- Joins two flat plates, each 2 mm thick, that meet edge to edge in the top of a small quadcopter. It lies underneath.
- Datum: the middle screw. Three M2 screws stand in a row, 12 mm apart. The middle one holds the deck, the outer two the motor carrier.
- There are two such joints. At the rear one, an upright 1.5 mm thick comes up from below with two tabs, 4.4 mm wide, 6 mm either side of centre and 3.2 mm ahead of the screw row.
- The joints hold the deck, about 15 g, with 17 g of video gear near its rear end, through landings at five times gravity. Motor loads go elsewhere.
- Two per aircraft: 3,000 a year.

The load is only about 1 N, so this plate mainly has to keep two edges level. A flat piece 32 x 14 x 1.5 mm does it, laser-cut from 7075-T6, then tumbled and anodised.

Three 2.2 mm holes follow the screw row, with 4 mm from the outer holes' centres to the ends. The tab slots are 7.6 x 1.7 mm. They are much longer than the 4.4 mm tabs, so the upright is free sideways here and its lower end can do the locating. Nearly 3 mm of metal remains between slot and edge.

Only the rear joint needs the slots, but I cut them in every plate. One part number then serves both ends, and the empty slots do no harm at the front.

CAD program (CadQuery, mm):

```python
"""Splice plate."""

import cadquery as cq

THIN_T = 1.5  # this plate, and the bulkhead: the upright at the rear joint
M2_HOLE = 2.2
CORNER_R = 1.5
DECK_Y = 0.5
SPLICE_AT, SPLICE_PITCH = 54.5, 12
SPLICE_L, SPLICE_W = 32, 14
TAB_SLOT_L = 7.6
TAB_SLOT_W = 1.7
BULKHEAD_Y = 51.8
BULKHEAD_TOP_TAB_X = 6  # the upper tabs stand in the rear splice

SPLICE_YS = (DECK_Y - SPLICE_AT, DECK_Y + SPLICE_AT)
TAB_SLOT_Y = BULKHEAD_Y - SPLICE_YS[1]

result = (
    cq.Workplane("XY")
    .box(SPLICE_L, SPLICE_W, THIN_T, centered=(True, True, False))
    .edges("|Z")
    .fillet(2 * CORNER_R)
    .faces(">Z")
    .workplane(origin=(0, 0, 0))
    .pushPoints([(x, TAB_SLOT_Y) for x in (-BULKHEAD_TOP_TAB_X, BULKHEAD_TOP_TAB_X)])
    .slot2D(TAB_SLOT_L, TAB_SLOT_W)
    .cutThruAll()
    .faces(">Z")
    .workplane(origin=(0, 0, 0))
    .rarray(SPLICE_PITCH, 1, 3, 1)
    .hole(M2_HOLE)
)
```
